The sloped steel console of a glue robot needs a printed-looking, wipeable face that hides its fixings, 300 a year. The slope is 458 wide and 134.4 long, but over the top 3.4 its sheet bends away under the deck and leaves no flat metal; from the middle of its top edge, measured down the slope, 22 mm panel buttons in 22.3 holes sit at (-160, 44) and (-160, 91), 3 mm lamps in 3.2 holes at x 41 and 67.5, 83 and 98.5 down, and a 110 x 82 touch screen window is centred on (120.5, 71). Four flush heads that hold the screen lie ±67 and ±49 from that centre and should not show. Expect glue, wiping with solvent and constant fingers.

A film does this better than paint, because it bridges the flush heads round the screen. It is polyester 0.5 mm thick with adhesive on its back, cut to shape in the flat. Acetone and MEK, the common solvents for glue, attack polycarbonate, so a film of that would fail the wiping. Polyester stands a wipe with either. Which other solvents it will stand has to be tested.

The sheet is 454 wide and 129.4 long. It stops 2 mm short of the console's sides and 1 mm short of the foot, so no edge overhangs there where a sleeve could lift it. The lower corners are rounded 10 mm for the same reason. At the top it stops 4 mm short of the edge, and so ends on flat metal. If it stopped only 0.5 mm short, it would overhang the bend in the metal by 2.9 mm, where fingers could lift it.

The openings match the metal behind them: two of 22.3 mm, three of 3.2 mm and the 110 x 82 window. The buttons' bezels cover their cut edges. There are no openings for the four heads, which disappear under the film.

CAD program (FreeCAD, mm):

```python
"""Overlay, of polyester film. The origin is the middle of the slope's top edge; y runs up the slope, so places down it are negative, and z = 0 is the film's back."""

import math

import FreeCAD as App
import Part
from FreeCAD import Vector

SHELL_HALF = 229
SLOPE = 54
LIP_Y = -79
SLOPE_LENGTH = -LIP_Y / math.cos(math.radians(SLOPE))
OVERLAY_T = 0.5
SCREEN_AT, WINDOW = (120.5, -71), (110, 82)
STOP_AT, START_AT, BUTTON_HOLE = (-160, -44), (-160, -91), 22.3  # IEC 60947-5-1 panel hole
LAMPS, LAMP_HOLE = [(41, -67.5 - 15.5 * k) for k in range(3)], 3.2


def holes(seats, d, depth):
    return [Part.makeCylinder(d / 2, depth, Vector(x, y, 0)) for x, y in seats]


def upright_edges(shape):
    return [e for e in shape.Edges if abs(e.Vertexes[0].Z - e.Vertexes[-1].Z) > 0.01]


def pocket(at, size, depth, radius):
    corner = Vector(at[0] - size[0] / 2, at[1] - size[1] / 2, 0)
    box = Part.makeBox(size[0], size[1], depth, corner)
    return box.makeFillet(radius, upright_edges(box))


def console_openings(depth):
    return (
        holes([STOP_AT, START_AT], BUTTON_HOLE, depth)
        + holes(LAMPS, LAMP_HOLE, depth)
        + [pocket(SCREEN_AT, WINDOW, depth, 0.5)]
    )


def make_overlay():
    half, foot, top = SHELL_HALF - 2, 1 - SLOPE_LENGTH, -4  # the metal bends away above -3.4
    film = Part.makeBox(2 * half, top - foot, OVERLAY_T, Vector(-half, foot, 0))
    film = film.makeFillet(10, [e for e in upright_edges(film) if e.CenterOfMass.y < foot + 0.01])
    film = film.makeFillet(1, [e for e in upright_edges(film) if e.CenterOfMass.y > top - 0.01])
    return film.cut(console_openings(OVERLAY_T))


result = make_overlay()
Part.show(result)
```
